Drive wheel body for a robotic mower, between a steel hub and a soft tyre. z runs outward along the axle from the tyre's middle plane.

- Hub: a steel hexagon, 22 mm across flats, z -27 to 3. An M6 screw in the shaft's end, with an 18 mm washer, holds the wheel on.
- Tyre: TPU, 45 mm wide, 98.5 mm radius under its teeth. It must not slip round.
- Cover: rests at z 20.5; five 2.9 mm screws from inboard on a 72 mm radius, the first at 42 degrees. Its bosses end at z 15.
- Centre cap: three snap legs at 27 mm radius, at 6, 150 and 258 degrees, catching at z 7.5.
- Room inboard: to z -28.
- Torque 10 N m at peak. Load 80 N when the nose is off the ground.
- Mud, water, frost. 80,000 a year.

Torque enters at a small hexagon and leaves at a large rim, so the shape is a dish with ribs. Glass-filled nylon, PA6-GF30, has the stiffness for it, and injection moulding forms socket, ribs and rim together.

- The hexagonal socket covers 28 mm of the hub. The hub's sides are straight, so the socket's open by only 0.1 degrees, which takes a polished core with a sleeve ejector. The gap on each flat grows from 0.05 mm at the floor to 0.10 mm at the mouth. With 0.5 degrees it would grow to 0.29 mm. If only the 5 mm next to the floor bore, the mean pressure on the loaded half of each flat would be about 20 MPa at 10 N m, against 3.6 MPa over the full 28 mm, and the socket could wear loose as the wheel reverses. At 0.1 degrees a new socket still bears first near the floor, but once that end has bedded in by 0.05 mm, the full 28 mm bear.
- A 3.5 mm floor at the socket's end takes the screw and washer.
- The web is also 3.5 mm thick and lies near the outer face, at z 11.5 to 15. This puts it right under the cover's bosses and leaves the inboard side free for ribs.
- Ten radial ribs and one ring carry the load from hub to rim.
- Twelve low ribs on the rim's outside key the tyre, so it doesn't rely on adhesion alone.
- Three slots with ledges behind them catch the cap's legs, so the cap needs no screws.

The model, in build123d:

```python
"""Wheel."""

import math
from functools import cache
from build123d import *

def box(x0, x1, y0, y1, r=0):
    return [(x0, y0, r), (x1, y0, r), (x1, y1, r), (x0, y1, r)]


WALL = 3.5
RIB = 1.8
DRAFT = 1
SMALL_CLEAR_D = 3.3
RIM_R = 95
WEB_Z = 15
CAP_D = 52
COVER_SCREW = (72, 42)
HUB_AF = 22
HUB_Z = (-27, 3)


def tan(degrees):
    return math.tan(math.radians(degrees))


def polar(r, degrees, about=(0, 0)):
    return about[0] + r * math.cos(math.radians(degrees)), about[1] + r * math.sin(math.radians(degrees))


def turns(corners):
    """Each corner's place, the ways into and out of it, and the angle between them."""
    spots = [Vector(c[0], c[1]) for c in corners]
    ways = [(spot - before).normalized() for before, spot in zip(spots[-1:] + spots, spots)]
    return [(spot, a, b, math.atan2(a.cross(b).Z, a.dot(b))) for spot, a, b in zip(spots, ways, ways[1:] + ways[:1])]


def grown(corners, by):
    """Corners (x, y, radius), moved outward."""
    bends = turns(corners)
    hand, moved = math.copysign(1, sum(turn for *_, turn in bends)), []
    for corner, (spot, a, b, turn) in zip(corners, bends):
        spot += Vector(a.Y + b.Y, -a.X - b.X) * (hand * by / (1 + a.dot(b)))
        moved.append((spot.X, spot.Y, max(corner[2] + by * hand * math.copysign(1, turn), 0.3) if corner[2:] and corner[2] else 0))
    return moved


def outline(corners, z=0, grow=0, plane=Plane.XY):
    """A closed wire through corners (x, y, radius), moved outward by grow."""
    bends = []
    for (x, y, r), (_, a, b, turn) in zip(grown(corners, grow), turns(corners)):
        spot, leg = Vector(x, y, z), r * math.tan(abs(turn) / 2)
        bends.append((spot - a * leg, spot + (b - a).normalized() * (r / math.cos(turn / 2) - r), spot + b * leg, r))
    edges = []
    for (start, middle, end, r), after in zip(bends, bends[1:] + bends[:1]):
        edges += [Edge.make_three_point_arc(start, middle, end)] if r else []
        edges += [Edge.make_line(end, after[0])] if (after[0] - end).length > 1e-5 else []
    return Wire(edges).transform_shape(plane.reverse_transform)


def stack(corners, levels, plane=Plane.XY):
    """A solid through one outline at several (height, growth)."""
    return Solid.make_loft([outline(corners, z, grow, plane) for z, grow in levels], ruled=True)


def prism(corners, z0, z1, grow=0, draft=DRAFT, plane=Plane.XY):
    """An outline that holds at z0 and draws in toward z1 by the draft."""
    if not draft:
        return Solid.extrude(Face(outline(corners, z0, grow, plane)), plane.z_dir * (z1 - z0))
    return stack(corners, [(z0, grow), (z1, grow - abs(z1 - z0) * tan(draft))], plane)


def peg(at, z0, z1, d, draft=DRAFT, plane=Plane.XY):
    """A round boss or hole, d across at z0, that draws in toward z1."""
    base = Plane(plane.from_local_coords((at[0], at[1], z0)), plane.x_dir, plane.z_dir * math.copysign(1, z1 - z0))
    height = abs(z1 - z0)
    return Solid.make_cone(d / 2, d / 2 - height * tan(draft), height, base) if draft else Solid.make_cylinder(d / 2, height, base)


def rib(a, b, z0, z1, t=RIB, draft=0.6, plane=Plane.XY):
    """A rib from a to b, t thick at its tip z1 and thicker toward its root z0."""
    n = Vector(a[1] - b[1], b[0] - a[0]).normalized() * (t / 2)
    return prism([(a[0] + n.X, a[1] + n.Y), (a[0] - n.X, a[1] - n.Y), (b[0] - n.X, b[1] - n.Y), (b[0] + n.X, b[1] + n.Y)], z1, z0, draft=-draft, plane=plane)


def turned(profile, angle=360):
    """A body of revolution about z through corners (r, z, radius)."""
    return Solid.revolve(Face(outline(profile, plane=Plane.XZ)), angle, Axis.Z)


def cut(*tools):
    add(list(tools), mode=Mode.SUBTRACT)


def corners_of(shape, inside=True):
    """The edges at which a solid's faces meet in a sharp inside corner, or in an outside one."""
    sides = {}
    for face in shape.faces():
        for edge in face.edges():
            sides.setdefault(edge, []).append((face.normal_at(edge @ 0.5), edge % 0.5))
    bends = {edge: (pair[0][0].cross(pair[1][0]).dot(pair[0][1]), pair[0][0].get_angle(pair[1][0])) for edge, pair in sides.items() if len(pair) == 2}
    return ShapeList(edge for edge, (hand, angle) in bends.items() if angle > 35 and (hand < 0) == inside)


COVER_SCREWS = [polar(COVER_SCREW[0], COVER_SCREW[1] + 72 * k) for k in range(5)]
CAP_LEG_R = CAP_D / 2 + 1.1
CAP_LEGS = (6, 150, 258)
CAP_CATCH = WEB_Z - WALL - 4


def hexagon(af):
    return [polar(af / math.sqrt(3), 60 * k) + (1,) for k in range(6)]


RIM_LOW, RIM_HIGH = -20.5, 20.5


@cache
def rim_form():
    """The outside of the wheel's rim, with the ribs that key the tyre."""
    keys = [rib(polar(RIM_R - 2, a), polar(RIM_R + 0.4, a), RIM_HIGH, RIM_LOW + 2, 2.5) for a in range(0, 360, 30)]
    return peg((0, 0), RIM_HIGH, RIM_LOW, 2 * RIM_R - 0.6, 0.7).fuse(*keys)


def cap_slot(angle):
    return prism(box(CAP_LEG_R - 2.6, CAP_LEG_R + 0.1, -3.5, 3.5), 5, 20, draft=0).rotate(Axis.Z, angle)


under = WEB_Z - WALL
with BuildPart() as wheel:
    add(rim_form())
    cut(peg((0, 0), WEB_Z, RIM_HIGH + 1, 2 * RIM_R - 6.8, -2), peg((0, 0), under, RIM_LOW - 1, 2 * RIM_R - 8, -0.7))
    add(peg((0, 0), under + 1, HUB_Z[0] + 2, 31.4, 0.7))
    add(turned([(53.7, under + 1), (56.3, under + 1), (55.9, -6), (54.1, -6)]))
    fillet(corners_of(wheel.part).filter_by(GeomType.CIRCLE).filter_by_position(Axis.Z, under - 1, WEB_Z + 1), 1.5)
    add([rib(polar(14.5, a), polar(RIM_R - 2.6, a), under + 1, -12) for a in range(24, 384, 36)])
    add([prism(box(CAP_LEG_R - 0.2, CAP_LEG_R + 2.2, -3.4, 3.4), under + 1, CAP_CATCH).rotate(Axis.Z, a) for a in CAP_LEGS])
    # the hub is straight, so its socket has hardly any draft
    cut(prism(hexagon(HUB_AF + 0.1), HUB_Z[1], HUB_Z[0], draft=-0.1), peg((0, 0), HUB_Z[1] + WALL, WEB_Z + 1, 24, -2), peg((0, 0), 0, 10, 6.6, 0))
    cut(*(peg(p, 10, 16, SMALL_CLEAR_D, 0) for p in COVER_SCREWS), *(cap_slot(a) for a in CAP_LEGS))

result = wheel.part
```
